On a rehabilitation glove, a fabric strip with an air actuator lies along the back of each finger. This part keeps the finger's middle link against that strip.

Requirements:
- The finger is 18 mm wide and 18 mm deep, under a lining 1 mm thick that lies against the strip's underside.
- The strip is flat and 29 mm wide. The part is sewn to its underside along both edges; the seam is 1 mm wide, runs 1.8 mm in from each edge and must lie on a flat margin.
- Along the finger there is room from 2.5 to 13 mm ahead of the middle joint; a fingertip pocket begins there. The joint must bend freely.
- The finger pulls away from the strip with up to 8 N.
- Fingers vary, skin is damp, and the patient may not feel a hard edge.
- 80,000 a year.

This is a soft loop that has to fit a finger without being pulled tight. Neoprene 1.5 mm thick gives way to a thicker finger and has no hard edge. A flat strip would have to be bent at the seam and would pucker there, so I stretch the sheet over a heated pad and trim it. It comes off with its U shape and its flanges already formed.

Inside, it is 18 mm wide and 19 mm deep: the finger plus the lining. The bottom corners have an 8 mm radius, so it follows the finger. Each flange reaches 4 mm outside the wall and ends flush with the 29 mm strip; its outer 2.5 mm are flat and take the seam.

At 7.5 mm long it leaves 3 mm free in the 10.5 mm of room, so it doesn't ride up on the pocket when the finger bends. The 8 N is shared by two legs of 7.5 × 1.5 mm, which is 0.36 MPa.

The model, in build123d:

```python
"""Pocket band. Holds the finger's middle link to the strip; it is sewn on by its flanges.

z = 0 is the strip's underside. y runs toward the fingertip from the band's rear edge, which lies 2.5 mm ahead of the middle joint.
"""

import math
from build123d import *

POCKET_T = 1.5
LINING = 1  # stretch jersey between the strip and the skin
FINGER_W = 29
SEAM_FLANGE = 4  # the allowance that pocket and band are sewn on with
POCKET_DEPTH = 18
BAND_L = 7.5


def eased(corners):
    """Corners (x, y) or (x, y, radius), each radius cut down to what its two sides have room for."""
    spots = [Vector(c[0], c[1]) for c in corners]
    halves = [math.tan(math.radians((b - a).get_angle(c - b)) / 2) for a, b, c in zip(spots[-1:] + spots, spots, spots[1:] + spots[:1])]
    wants = [(c[2] if len(c) > 2 and half > 0.01 else 0) * half for c, half in zip(corners, halves)]
    shares = [min(1, 0.96 * (b - a).length / max(u + v, 1e-9)) for a, b, u, v in zip(spots, spots[1:] + spots[:1], wants, wants[1:] + wants[:1])]
    return [(p.X, p.Y, want * min(shares[k - 1], shares[k]) / half if want else 0) for k, (p, want, half) in enumerate(zip(spots, wants, halves))]


def rounded_path(spots, radii, closed=False):
    """Straight runs through the spots, with an arc of the given radius in each corner."""
    edges, ends = [], []
    for k, (b, radius) in enumerate(zip(spots, radii)):
        if not radius:
            ends.append((b, None, b))
            continue
        back, on = (spots[k - 1] - b).normalized(), (spots[(k + 1) % len(spots)] - b).normalized()
        half = math.radians(back.get_angle(on)) / 2
        ends.append((b + back * (radius / math.tan(half)), b + (back + on).normalized() * (radius / math.sin(half) - radius), b + on * (radius / math.tan(half))))
    for k, (start, middle, end) in enumerate(ends):
        if middle is not None:
            edges.append(Edge.make_three_point_arc(start, middle, end))
        onward = ends[(k + 1) % len(ends)][0]
        if (closed or k + 1 < len(ends)) and (onward - end).length > 1e-6:
            edges.append(Edge.make_line(end, onward))
    return Wire(edges)


def rounded(corners):
    """The face inside a polygon with round corners, looking up."""
    corners = eased(corners)
    if sum(a[0] * b[1] - a[1] * b[0] for a, b in zip(corners, corners[1:] + corners[:1])) < 0:
        corners.reverse()
    return Face(rounded_path([Vector(x, y) for x, y, _ in corners], [r for *_, r in corners], closed=True))


def mirrored(half):
    """A polygon's right half, and its left."""
    return half + [(-x, *rest) for x, *rest in reversed(half) if x]


def band_line(skin=0):
    """Corners (x, z, round) of a band from flange to flange: its inner side."""
    wall, depth = FINGER_W / 2 - SEAM_FLANGE - POCKET_T + skin, LINING + POCKET_DEPTH + skin
    return mirrored([(FINGER_W / 2, -skin, 0), (wall, -skin, 2 * POCKET_T - skin), (wall, -depth, wall - 1)])


with BuildPart() as piece:
    with BuildSketch(Plane.XZ):
        add(rounded(band_line(POCKET_T) + band_line()[::-1]))
    extrude(amount=-BAND_L)

result = piece.part
```
